Tightens a cable of up to 600 MCM in a box terminal, by a key from the front.

- Box wall 16 mm thick, tapped M16 x 2. Behind it is a cavity in which a pressure plate travels 25 mm.
- The plate is 5 mm thick with an 8.3 mm hole, countersunk to 11.3 mm on its far side. The screw must push it, turn in it and pull it back, and may not stand proud of it.
- An 11 mm hole in the box's far wall, on the axis, gives a tool access to that joint.
- Tightening torque 45 Nm, about 14 kN.
- A plastic shield lies 28.7 mm in front of the box; the screw must stay behind it with the terminal fully open.
- Tightened right down, the screw should leave nothing standing out of the box.
- 12,000 a year; dry indoor air.

I head this screw from wire and roll its thread, since 12,000 a year suit neither turning nor a special two-piece joint. It has no head, so it can sink into the box.

The threaded body is 40 mm long: 25 mm of travel and 15 mm still in the wall at the end. Fully open it stands 24 mm out, clear of the shield; fully down it lies 1 mm below the box's face. The key socket is 8 mm across flats and 18 mm deep.

At the inner end a pin 8 mm in diameter passes through the plate. It is spun over into the countersink, to 10.6 mm, flush with the plate, and turns there. This needs soft steel, hence C10C, not hardened. Pushing is done by the shoulder round the pin: 14 kN on about 91 mm² is 154 MPa. The spread end only has to draw the plate back.

The part in build123d (millimetres):

```python
"""Terminal screw."""

from build123d import *

JAW_T = 5
STUD_D = 16
STUD_L = 40
STUD_KEY = 8
STUD_SOCKET = 18
STUD_PIN = 8
RIVET_H = 1.3
POINT = 0.075  # chamfer of a screw's ends, in diameters


def level(z):
    """Sketch plane in x and y."""
    return Plane.XY.offset(z)


def shape(*corners, mode=Mode.ADD):
    """A polygon by its corners, either way round."""
    area = sum(a[0] * b[1] - a[1] * b[0] for a, b in zip(corners, corners[1:] + corners[:1]))
    Polygon(*(corners if area > 0 else corners[::-1]), align=None, mode=mode)


def key_socket(z, across, depth):
    with BuildSketch(level(z), mode=Mode.PRIVATE) as hexagon:
        RegularPolygon(across / 2, 6, major_radius=False)
    extrude(hexagon.sketch, -depth, mode=Mode.SUBTRACT)


riveted = True
d = STUD_D
length = STUD_L
key = STUD_KEY
socket = STUD_SOCKET
pin_d = STUD_PIN
pin_l = JAW_T
rivet = RIVET_H
riveted = riveted

r, head = pin_d / 2, pin_d / 2 + rivet
spare = rivet * ((r * r + r * head + head * head) / (3 * r * r) - 1)
pin = [(0, -pin_l), (head, -pin_l), (r, rivet - pin_l)] if riveted else [(0, -pin_l - spare), (r, -pin_l - spare)]
with BuildPart() as screw:
    with BuildSketch(Plane.XZ):
        shape(*pin, (r, 0), (d / 2, 0), (d / 2, length), (0, length))
        chamfer(vertices().group_by(Axis.X)[-1], POINT * d)
    revolve(axis=Axis.Z)
    key_socket(length, key, socket)

result = screw.part
```
